- **Job:** close the two narrow sides and the bottom of a small open-topped cell for measuring light through liquid, and hold its two clear plates apart.
- **Datum:** centre of the base; x across, y along the light, z up.
- **Plates:** B270 optical crown, 12.5 mm wide and 45 mm tall, from z = 0. Their inner faces lie at y = ±2.5 mm. The 5 mm gap must hold within 0.025 mm.
- **Seal:** watertight against both plates; only glass may touch the liquid.
- **Light:** keep x = ±4.25 mm clear from z = 5.5 to 23 mm.
- **Liquid:** 1.75 mL must stay below z = 40 mm.
- **Holder:** a pocket at least 12.65 mm wide, with a flat floor.
- **Load:** fingers pinch the narrow sides with 5 N, centred at z = 39 mm or lower.
- **Surroundings:** water, ethanol, brief dilute bleach; 5 to 80 °C. A pipette tip enters from above.
- **Quantity:** 20,000 a year.

The gap between the plates is the critical size, so one piece should set it everywhere. I bend a single strip of glass hot into a U and lap its two open faces to 5.00 mm. It is B270, like the plates, so it can be fused to them without cracking as they cool.

The legs and floor are 1.25 mm thick. A 5 N pinch across the 5 mm between the plates gives about 1.5 × 5 / 1.25² = 4.8 MPa, below the 7 MPa I allow. The inside is then 10 mm wide, and 1.75 mL reaches z = 36.4 mm.

The strip is 1.5 mm thick and bends at 2 mm inside radius, ending at z = 3.25 mm, under the light. Sides and base are ground flat only after fusing, because the open legs snap easily. At the rim, the outer edges are cut 0.3 mm, and the inner ones 0.2 mm so that a pipette tip doesn't chip them.

The model, in CadQuery:

```python
"""Body. The frosted U: both side walls and the floor, standing on z = 0. Its ground flats run out into the bends."""

import math

import cadquery as cq

WIDTH = 12.5  # standard cuvette width, for a cuvette holder 12.65 to 13 wide
HEIGHT = 45  # standard cell height, for beams 8.5, 15 or 20 above the base
PATH = 5  # the body's lapped depth is the light path
WALL = 1.25  # legs and floor of the body, as ground
INSIDE = WIDTH - 2 * WALL  # between the legs
STRIP = 1.5
BEND_R = 2  # inside of the two bends
CORNER = 0.3  # chamfer on the rim's two outer edges
ARRIS = 0.2  # breaks the rim's two inner edges, so that a pipette tip doesn't chip them

# centre of the right bend, and how far from it the ground flats meet the outer arc
bend_x = INSIDE / 2 - BEND_R
bend_z = WALL + BEND_R
outer_r = BEND_R + STRIP
run = math.sqrt(outer_r**2 - (BEND_R + WALL) ** 2)
diagonal = math.sqrt(0.5)

body = (
    cq.Workplane("XZ")
    .moveTo(0, 0)
    .lineTo(bend_x + run, 0)
    .threePointArc(
        (bend_x + outer_r * diagonal, bend_z - outer_r * diagonal),
        (WIDTH / 2, bend_z - run),
    )
    .lineTo(WIDTH / 2, HEIGHT - CORNER)
    .lineTo(WIDTH / 2 - CORNER, HEIGHT)
    .lineTo(INSIDE / 2 + ARRIS, HEIGHT)
    .lineTo(INSIDE / 2, HEIGHT - ARRIS)
    .lineTo(INSIDE / 2, bend_z)
    .threePointArc(
        (bend_x + BEND_R * diagonal, bend_z - BEND_R * diagonal),
        (bend_x, WALL),
    )
    .lineTo(0, WALL)
    .close()
    .extrude(PATH / 2, both=True)
    .mirror("YZ", union=True)
)

result = body
```
